The live mains lead of a power supply needs its overcurrent protection right where it enters the board. The supply draws up to 176 W from 100 to 240 V AC, and a short circuit may reach 1,500 A. Two 1.1 mm holes, 5 mm apart in y, are reserved in a 1.6 mm board; from the first hole, a bare earthed lip stands at y 7.9, from 22.4 mm above the board upward, and needs 2 mm of clearance. The fan's low-voltage leads cross above, between the two holes, their undersides 26.5 mm above the board; their 0.45 mm of insulation counts as reinforced. The nearest bare metal above is 31 mm up, board area is scarce, and 20,000 supplies are built each year.

At 100 V the supply draws 176 / 100 = 1.8 A, so a slow 3.15 A fuse carries it with margin. The 1,500 A fault calls for a ceramic tube; I take a bought 5 x 20 cartridge with leads.

Lying down, it would need over 20 mm of board. Upright, it needs only its 6 mm sleeve and the returning lead, and there is just height enough: the lead's bend is centred 24.7 mm above the board, so its top, at 25.15 mm, passes 1.35 mm under the fan's leads. If they sag onto this bare live lead, only their reinforced insulation parts them from the mains, so the fuse must not stand any higher.

The upper lead turns over and comes back down 5 mm away. The shrunk sleeve, 22.5 mm long, covers the cartridge and its caps, and leaves 1.5 mm to that lead. The 0.9 mm lead's outer face is at y 5.45, so it stays 2.4 mm from the earthed lip. Both ends come 1.2 mm through the board for soldering.

CAD program (CadQuery, mm):

```python
"""Fuse."""

import cadquery as cq

BOARD_T = 1.6
LEAD_OUT = BOARD_T + 1.2
FUSE_LEADS = (1.1, [(0, 0), (0, 5)])


def make_fuse(hole, places):
    """A 5 x 20 cartridge in a shrunk sleeve, upright, its upper lead bent back down."""
    length, top, span = 22.5, 24.7, places[1][1]
    bend = 1
    path = (
        cq.Workplane("YZ")
        .moveTo(0, -LEAD_OUT)
        .lineTo(0, top - bend)
        .tangentArcPoint((bend, bend))
        .lineTo(span - bend, top)
        .tangentArcPoint((bend, -bend))
        .lineTo(span, -LEAD_OUT)
    )
    lead = cq.Workplane("XY", origin=(0, 0, -LEAD_OUT)).circle(hole / 2 - 0.1).sweep(path)
    body = cq.Workplane("XY", origin=(0, 0, 0.5)).circle(3).extrude(length)
    return lead.union(body)


result = make_fuse(*FUSE_LEADS)
```
